This block turns between a robot arm's prongs, 132 mm apart, and carries the forearm. From the elbow axis (x forward, y across, z up) it meets a reducer output at y −39 (spigot 73×2, housing 86, eight M8 on Ø42, 204 N m), a 72×12 bearing ending at y 59, a zero pin (Ø6, x 40, z −45), and buffers wanting flat faces 58 below and 62 above the axis; at x 78 comes a tube (spigot 86×4, six M6 on Ø100 at ±45°, ±90° and ±135° from y, 4 mm dowel at 67.5°) whose 60 mm motor reaches 37 mm further in. Three 7 mm looms arrive through the bearing; one feeds the motor, two leave forward on top, between 3 mm rubber pads (11×22, at x 23 and 64, glued to the block and the lid), through an outlet (neck 18.8 wide, flange 22.4×4 at x 70) under a 2 mm lid (M4 at x 23 and 64, y −37 and 20); 60 a year.

Two bores cross in this block, one for the joint and one for the motor, with a cable way above. I mill it from 6061-T6 in one piece, so that both bores and the tube's face stay square.

It is 118 mm wide, 7 mm clear of each prong. The rear is round, of 62 mm radius, and the underside is flat at 58 mm for the buffers. The M8 screws are reached through a 64 mm bore from the bearing side. At peak torque they hold 204 / 0.021 = 9.7 kN by friction.

In front, an 86 mm seat centres the tube. An 80 mm bore, 28 mm deep, and a smaller opening behind it take the motor's tail.

On top, the looms rise through one well, and one drops to the motor through a second. The other two lie in a channel 12 mm deep under a flush lid. A cross slot keeps the outlet's flange from being pulled out forward. Toward the rear the 23 mm channel would let it pass, but there the looms' front pads stop it, so it needs no screws. The front corners are chamfered 8 mm.

The model, in build123d:

```python
"""Elbow block."""

import math
from collections import namedtuple
from build123d import *

J3_RANGE = (-195, 15)
OVERTRAVEL = dict(J1=1, J2=0.5, J3=1, J5=0.5)  # from each limit to where its stop is first touched
ZERO_PIN = 6
ZERO_DEPTH = 10
PITCH = {3: 0.5, 4: 0.7, 5: 0.8, 6: 1, 8: 1.25, 10: 1.5, 16: 2}
CORE = {3: 2.5, 4: 3.3, 5: 4.2, 6: 5, 8: 6.8}
CLEAR = {3: 3.4, 4: 4.5, 5: 5.5, 6: 6.6, 8: 9, 10: 11, 16: 18}
SINK = {4: 8, 5: 9.5, 6: 11, 8: 15, 10: 17.5}
LEAD = 0.5  # lead-in chamfer of seats, pilots and shaft ends
FLOAT = 0.4  # room behind the bearing
COVER = 2  # all sheet covers


def sin(a):
    return math.sin(math.radians(a))


def cos(a):
    return math.cos(math.radians(a))


def ring(d, count, start=0):
    return [(d / 2 * cos(start + 360 * k / count), d / 2 * sin(start + 360 * k / count)) for k in range(count)]


def grid(us, vs):
    return [(u, v) for u in us for v in vs]


def both(size):
    return -size, size


Motor = namedtuple("Motor", "watts side length flange pilot boss cord circle screw shaft reach key end grams")
M400 = Motor(400, 60, 126, 6, 50, 3, 0, 70, 5, 14, 30, 5, 5, 1700)
Gear = namedtuple("Gear", "size ratio flange thick length body pilot boss cord circle screw count start "
                          "output centre out_circle out_screw out_count out_depth cup disc hub grams")
G25 = Gear(25, 100, 107, 10, 46, 86, 67, 3, 1.5, 96, 5, 8, 22.5, 73, 20, 42, 8, 8, 13, 62, 11, 20, 1500)
REGISTER = 2
Bearing = namedtuple("Bearing", "name bore outer width grams")
B6802, B6805 = INPUT_BEARINGS = Bearing("6802", 15, 24, 5, 7), Bearing("6805", 25, 37, 7, 22)
B6910 = Bearing("6910", 50, 72, 12, 135)
B6911 = Bearing("6911", 55, 80, 13, 180)
Belt = namedtuple("Belt", "pitch teeth width small large")
J3_BELT = Belt(5, 85, 15, 30, 36)
Key = namedtuple("Key", "w length shaft z")
Spring = namedtuple("Spring", "bore outer free newtons")
Hub = namedtuple("Hub", "top screw length count circle pin pin_l")
Stage = namedtuple("Stage", "bearing first gap spring clip groove clip_bore mouth boss collar wave wave_end end key pulley_at hub")
LARGE_STAGE = Stage(B6805, 6, 4.5, Spring(32, 36.5, 8, 150), 1.5, 39, 32, 33.5, 43, 28.5, 14, 19.5, 5, Key(5, 14, 14, -10), 11, Hub(31, 4, 10, 3, 16, 4, 10))
Plate = namedtuple("Plate", "w h corner thick screw ears slot")


def dial(r, angle):
    """(x, z) at an angle from upright, leaning forward."""
    return r * sin(angle), r * cos(angle)


def pressed(d):
    """The reamed hole that grips a pin."""
    return d - round(0.002 * d + 0.008, 2)


ARM_PAD = 85
J3_PLATE = Plate(106, 66, 15, 6, 5, grid(both(44), both(18)), 90)
BLOCK_HALF, BLOCK_R, BLOCK_LOW, BLOCK_FRONT = 59, 62, 58, 78
BLOCK_CHAMFER, BLOCK_CHAMFER_L, CHAMFER_RUN_OUT = 8, 32, 5
BLOCK_BORE_L, BLOCK_WAY, BLOCK_WAY_X = 28, (-27, 27, -27, 33, 9), 34
CHANNEL_LID, CHANNEL_SCREWS, LID_PLAY = (-15, BLOCK_FRONT, -42, 26), grid((23, 64), (-37, 20)), 0.3
CHANNEL_Y, CHANNEL_W, CHANNEL_DEPTH = -19.5, 23, 12  # the depth under the lid
WELLS, WELL_Y, WELL_FLOOR, WELL_CORNER = ((-10, 17), (29, 58)), 14, 29, 6.5
OUTLET_X, OUTLET_L, OUTLET_FLANGE, OUTLET_PLAY = 70, 26.5, 4, 0.3  # a cross slot under the lid keeps its flange from being pulled forward
OUTLET_BORE = 7.6
OUTLET_WALL = 2
TUBE_D = 86
TUBE_SCREWS = [p for p in ring(100, 8) if abs(p[1]) > 1]
TUBE_BORE = B6911.outer
TUBE_SPIGOT = 4
TUBE_DOWEL = ring(100, 1, 67.5)
Journal = namedtuple("Journal", "flange thick pilot pilot_l bore circle screw count dowels liner")
Liner = namedtuple("Liner", "bore length flange")  # a flanged plastic bush, in which the looms twist
Joint = namedtuple("Joint", "name range gear motor belt plate stage cap rim seat face floor back room deep bearing journal stop zero")
J3 = Joint("J3", J3_RANGE, G25, M400, J3_BELT, J3_PLATE, LARGE_STAGE, 6, 6, ARM_PAD - G25.thick, BLOCK_HALF, ARM_PAD, 25, 64, 25,
           B6910, Journal(108, 6, 74, 12, 39, 90, 5, 6, 92, Liner(35, 36, 47)), None, (40, -45))
CABLE_PITCH = 7.2
DOWN = (Align.CENTER, Align.CENTER, Align.MAX)
CUT, HERE = Mode.SUBTRACT, [(0, 0)]


def at_x(x, out, points=HERE):
    return [Location(Plane((x, y, z), (0, out, 0), (out, 0, 0))) for y, z in points]


def at_y(y, out, points=HERE):
    return [Location(Plane((x, y, z), (1, 0, 0), (0, out, 0))) for x, z in points]


def at_z(z, out, points=HERE):
    return [Location(Plane((x, y, z), (1, 0, 0), (0, 0, out))) for x, y in points]


def hole(places, d, depth, lead=0):
    with Locations(*places):
        Cylinder(d / 2, depth, align=DOWN, mode=CUT)
        if lead:
            Cone(d / 2, d / 2 + lead, lead, align=DOWN, mode=CUT)


def tapped(places, m, depth):
    """A blind thread, drilled 2.5 pitches deeper."""
    hole(places, m, depth)
    hole(places, CORE[m], depth + 2.5 * PITCH[m])


def along_x(sketch, x0, x1, mode=Mode.ADD):
    extrude(Plane.YZ.offset(x0) * sketch, amount=x1 - x0, dir=(1, 0, 0), mode=mode)


def along_y(sketch, y0, y1, mode=Mode.ADD):
    extrude(Plane.XZ.offset(-y0) * sketch, amount=y1 - y0, dir=(0, 1, 0), mode=mode)


def along_z(sketch, z0, z1, mode=Mode.ADD):
    extrude(Plane.XY.offset(z0) * sketch, amount=z1 - z0, dir=(0, 0, 1), mode=mode)


def span(u0, u1, v0, v1, corner=0):
    with BuildSketch() as s:
        with Locations(((u0 + u1) / 2, (v0 + v1) / 2)):
            RectangleRounded(u1 - u0, v1 - v0, corner) if corner else Rectangle(u1 - u0, v1 - v0)
    return s.sketch


def window(w, h, corner=0, at=(0, 0)):
    return span(at[0] - w / 2, at[0] + w / 2, at[1] - h / 2, at[1] + h / 2, corner)


def nose_outline(r, end):
    """Round about the origin, and square at x = end."""
    with BuildSketch() as s:
        with BuildLine():
            ThreePointArc((0, -r), (-math.copysign(r, end), 0), (0, r))
            Polyline((0, r), (end, r), (end, -r), (0, -r))
        make_face()
    return s.sketch


def output_screws(gear):
    return ring(gear.out_circle, gear.out_count)


def output_face(j):
    return j.seat + j.gear.thick - j.gear.length


def stop_reach(j, past):
    """Angles of the stop pin on the inner link, so far past the two limits."""
    return j.stop.at - j.range[1] - past, j.stop.at - j.range[0] + past


def stop_ends(j):
    """Angles of the groove's two ends."""
    return stop_reach(j, OVERTRAVEL[j.name] + j.stop.buffer)


def arc_groove(r, first, last, width):
    with BuildSketch() as s:
        with BuildLine(mode=Mode.PRIVATE) as path:
            ThreePointArc(*[dial(r, a) for a in (first, (first + last) / 2, last)])
        SlotArc(path.edge(), width)
    return s.sketch


def stop_groove(j):
    return arc_groove(j.stop.r, *stop_ends(j), j.stop.groove)


def inner_link_seats(j):
    """The reducer's output on the -y side; the bearing and the zero hole on the +y side, with a groove only if the joint has a stop pin."""
    gear, out = j.gear, output_face(j)
    hole(at_y(-j.face, -1), gear.body + 2, j.face - out - REGISTER, LEAD)
    hole(at_y(-out - REGISTER, -1), gear.output, REGISTER)
    hole(at_y(j.face, 1), j.bearing.outer, j.bearing.width + FLOAT, LEAD)
    hole(at_y(j.face, 1, [j.zero]), ZERO_PIN, ZERO_DEPTH)
    hole(at_y(j.face, 1), j.room, j.face + j.deep)
    hole(at_y(-j.back, 1, output_screws(gear)), CLEAR[gear.out_screw], out - j.back)
    if j.back > j.deep:
        hole(at_y(-j.deep, 1, output_screws(gear)), SINK[gear.out_screw], j.back - j.deep)
    if j.stop:
        along_y(stop_groove(j), j.face - j.stop.depth, j.face, CUT)


LID_SEAT = BLOCK_R - COVER
CHANNEL_FLOOR, CHANNEL_SIDE = LID_SEAT - CHANNEL_DEPTH, CHANNEL_Y - CHANNEL_W / 2


def block_outline():
    with BuildSketch() as s:
        add(nose_outline(BLOCK_R, BLOCK_FRONT))
        add(span(-BLOCK_R, BLOCK_FRONT, -BLOCK_R, -BLOCK_LOW), mode=CUT)
    return s.sketch


def block_corners():
    """The middle of each chamfer round the block's front, and the way that it looks."""
    return [((u * (BLOCK_HALF - BLOCK_CHAMFER / 2), v * ((BLOCK_R if v > 0 else BLOCK_LOW) - BLOCK_CHAMFER / 2)), (u * cos(45), v * sin(45)))
            for u, v in grid(both(1), both(1))]


def lid_recess():
    x0, x1, y0, y1 = CHANNEL_LID
    return span(x0 - 2 * WELL_CORNER, x1 + 2 * WELL_CORNER, y0 - LID_PLAY, y1 + LID_PLAY, WELL_CORNER)


def channel():
    return span(WELLS[0][0], OUTLET_X + WELL_CORNER, CHANNEL_SIDE, CHANNEL_SIDE + CHANNEL_W, WELL_CORNER)


def channel_mouth():
    """Narrower than the channel: it takes the outlet's neck."""
    return window(2 * OUTLET_L, CABLE_PITCH + OUTLET_BORE + 2 * (OUTLET_WALL + OUTLET_PLAY), WELL_CORNER, at=(BLOCK_FRONT + WELL_CORNER, CHANNEL_Y))


def outlet_slot():
    with BuildSketch() as s:
        with Locations((OUTLET_X + OUTLET_FLANGE / 2, CHANNEL_Y)):
            SlotCenterToCenter(CHANNEL_W, OUTLET_FLANGE + OUTLET_PLAY, rotation=90)
    return s.sketch


def wells():
    return [span(*ends, CHANNEL_SIDE, WELL_Y, WELL_CORNER) for ends in WELLS]


with BuildPart() as p:
    along_y(block_outline(), *both(BLOCK_HALF))
    for (y, z), (u, v) in block_corners():
        across = Plane((BLOCK_FRONT, y, z), (1, 0, 0), (0, -v, u))
        extrude(across * span(*both(BLOCK_CHAMFER_L), 0, 3 * BLOCK_CHAMFER, CHAMFER_RUN_OUT), amount=BLOCK_CHAMFER, both=True, mode=CUT)
    inner_link_seats(J3)
    hole(at_x(BLOCK_FRONT, 1), TUBE_D, TUBE_SPIGOT + 1, LEAD)
    hole(at_x(BLOCK_FRONT, 1), TUBE_BORE, BLOCK_BORE_L)
    along_x(span(*BLOCK_WAY), BLOCK_WAY_X, BLOCK_FRONT - BLOCK_BORE_L, CUT)
    tapped(at_x(BLOCK_FRONT, 1, TUBE_SCREWS), 6, 14)
    hole(at_x(BLOCK_FRONT, 1, TUBE_DOWEL), pressed(4), 7)
    along_z(lid_recess(), LID_SEAT, BLOCK_R, CUT)
    for way in (channel(), channel_mouth(), outlet_slot()):
        along_z(way, CHANNEL_FLOOR, BLOCK_R, CUT)
    for well in wells():
        along_z(well, WELL_FLOOR, BLOCK_R, CUT)
    tapped(at_z(LID_SEAT, 1, CHANNEL_SCREWS), 4, 8)

result = p.part
```
